Design the driven wheel of a belt stage between a gearmotor and a countershaft. The shaft must turn at 71/80 of the motor's speed.
- Belt: narrow wedge belt, section SPZ. The motor's pulley has a 71 mm datum diameter.
- Shaft: 14 mm seat, 13.5 mm long from a shim ring of 20 mm outside diameter, which is the datum. It has a 5 x 5 x 12 key and an M5 thread in its end.
- Belt centre: 11.5 mm from the datum.
- A bearing hub with a 27 mm throat surrounds the shaft up to 1 mm from the datum, and a side plate up to 2 mm. A second hub, which starts 40.7 mm from the shaft's axis, reaches up to 3.5 mm.
- A cover stands 20 mm from the datum; nothing may touch it, the end screw included.
- Torque: up to 13.3 N m, held at rest. The belt pulls the shaft with 675 N.
- Speed: up to 100 rpm, both ways.
- 150 a year.

The speed ratio sets the datum diameter: 80 mm, so the rim is 84. At 100 rpm wear and balance are mild, and 6061-T6 turns quickly, so I turn it from bar and broach the keyway.

The length is the tight part. A 25 mm boss, 4.5 mm long, enters the hub's throat with 1 mm to spare all round and holds the 14 mm wide rim 2.5 mm off the side plate and 1 mm off the second hub. The outer face then lies 18.5 mm from the datum, 1.5 mm short of the cover. A screw head on that face would hit it, so I sink a recess 22 mm wide and 4.5 deep for screw and washer.

The recess floor is 14 mm from the datum, 0.5 beyond the shaft's end, so the washer clamps the pulley and not the shaft.

The key's force is 13.3/0.007 = 1.9 kN. On 7 mm of straight flank, 2 mm high, that is about 135 MPa, which the alloy bears.

CAD program (FreeCAD, mm):

```python
"""Crank pulley. z = 0 is the belt's centre; the boss points to +z and ends on the shim ring, at z = 11.5."""

from math import radians, tan

import FreeCAD as App
import Part
from FreeCAD import Vector

LARGE_DATUM = 80
WHEEL_BORE_PLAY = 0.02
KEYWAY_PLAY = 0.05
PULLEY_W = 14
GROOVE_ANGLE = 34
DATUM_W = 8.5
ABOVE_DATUM = 2
BELOW_DATUM = 9
PULLEY_BORE = 14
PULLEY_BOSS = 25
PULLEY_BOSS_L = 4.5
PULLEY_RECESS = (22, 4.5)
PULLEY_KEY = 5
PULLEY_KEYWAY_TOP = 9.3


def turned(profile):
    """A body of revolution about z, from (radius, z) corners."""
    points = [Vector(r, 0, z) for r, z in profile]
    wire = Part.makePolygon(points + points[:1])
    return Part.Face(wire).revolve(Vector(0, 0, 0), Vector(0, 0, 1), 360)


def keyed(blank, bore, key, top):
    """Bore and keyway to DIN 6885."""
    width = key + KEYWAY_PLAY
    hole = Part.makeCylinder((bore + WHEEL_BORE_PLAY) / 2, 100, Vector(0, 0, -50))
    keyway = Part.makeBox(top, width, 100, Vector(0, -width / 2, -50))
    return blank.cut(hole).cut(keyway).removeSplitter()


def vee(datum, below):
    """The corners (radius, z) of a V about the datum line, from its top at +z round to its top at -z."""
    slope = tan(radians(GROOVE_ANGLE / 2))
    top, bottom = (datum / 2 + ABOVE_DATUM, DATUM_W / 2 + ABOVE_DATUM * slope), (datum / 2 - below, DATUM_W / 2 - below * slope)
    return [top, bottom, (bottom[0], -bottom[1]), (top[0], -top[1])]


datum = LARGE_DATUM

rim, face, boss, (recess, depth) = datum / 2 + ABOVE_DATUM, PULLEY_W / 2, PULLEY_BOSS / 2, PULLEY_RECESS
blank = turned([(0, face + PULLEY_BOSS_L), (boss, face + PULLEY_BOSS_L), (boss, face), (rim, face), *vee(datum, BELOW_DATUM), (rim, -face), (recess / 2, -face), (recess / 2, depth - face), (0, depth - face)])

result = keyed(blank, PULLEY_BORE, PULLEY_KEY, PULLEY_KEYWAY_TOP)
Part.show(result)
```
